A ball bearing's inner ring is to be locked to plain 17 mm bar, h6 to h9, by a loose piece that the fitter pushes on and turns by hand, left or right. The ring ends in a cam whose axis is offset 0.8 mm from the shaft's. From the cam's end face as datum, it is 21.9 mm across at the tip and narrows backward at 7° a side to a neck 4.5 mm behind. The piece may reach 13 mm beyond that face and must turn within a 33 mm circle. It holds 300 N of thrust either way and must not shake loose. A 6 mm long M6 × 0.75 cup-point screw with a 3 mm key secures it, and a punch sets and frees it. It gets splashed. Make 200,000 a year.

Hand locking in both directions suits a recess that copies the cam: offset 0.8 mm, 4 mm deep and undercut at 7°. Its 22.2 mm mouth passes the cam with 0.3 mm to spare. After 41.5° of twist, plus a few degrees for shaft play, the cones wedge, and the undercut stops the collar pulling off.

11SMnPb30 tube turns and taps cleanly. The recess is bored in offset jaws, and zinc guards against splashes. The 17.05 mm bore leaves room for 8 µm of plating, and chamfers at both ends lead the shaft in.

At 28.5 mm outside, the wall round the recess is 1.9 mm near its floor, and the screw gets about six turns of thread. The screw stands on the side of the offset, where tightening it draws either wedge tighter, midway between the recess floor and the far face.

The blind punch hole, 4 mm across and 3 mm deep, is 120° from the screw.

CAD program (CadQuery, mm):

```python
"""Collar, with the mouth of its recess at z = 0. Locked, the cam's end face lies at the recess floor, z = 4."""

from math import radians, tan
import cadquery as cq

SHAFT = 17
OFFSET = 0.8
TAPER = 7
COLLAR_D, COLLAR_W, COLLAR_EDGE = 28.5, 13.5, 0.6
COLLAR_BORE = SHAFT + 0.05  # slides on the shaft
MOUTH_D, RECESS, LEAD_IN, FLOOR_R = 22.2, 4, 0.2, 0.4
FLOOR_D = MOUTH_D + 2 * (RECESS - LEAD_IN) * tan(radians(TAPER))
SCREW_Z = (RECESS + COLLAR_W) / 2
SINK_D, SINK_ANGLE = 7.6, 120
DRIFT_D, DRIFT_DEEP, DRIFT_ANGLE = 4, 3, 120  # blind hole for the punch that sets the wedge
SCREW_D = 6

screw_seat = cq.Workplane("YZ", origin=(COLLAR_D / 2, 0, SCREW_Z))

collar = (
    cq.Workplane("XY")
    .circle(COLLAR_D / 2)
    .circle(COLLAR_BORE / 2)
    .extrude(COLLAR_W)
    .edges("%CIRCLE")
    .chamfer(COLLAR_EDGE)
)

recess = (
    cq.Workplane("XZ", origin=(OFFSET, 0, 0))
    .polyline([(0, 0), (MOUTH_D / 2 + LEAD_IN, 0), (MOUTH_D / 2, LEAD_IN), (FLOOR_D / 2, RECESS), (0, RECESS)])
    .close()
    .revolve(360, (0, 0, 0), (0, 1, 0))
    .faces(">Z")
    .edges()
    .fillet(FLOOR_R)
)
collar = collar.cut(recess)

floor = collar.faces("|Z").faces(">Z[1]")
collar = floor.edges(cq.selectors.RadiusNthSelector(0)).chamfer(COLLAR_EDGE)  # leads the shaft into the bore

collar = collar.copyWorkplane(screw_seat).cskHole(SCREW_D, SINK_D, SINK_ANGLE, depth=COLLAR_D / 2)

drift = screw_seat.circle(DRIFT_D / 2).extrude(-DRIFT_DEEP).rotate((0, 0, 0), (0, 0, 1), DRIFT_ANGLE)
collar = collar.cut(drift)

result = collar
```
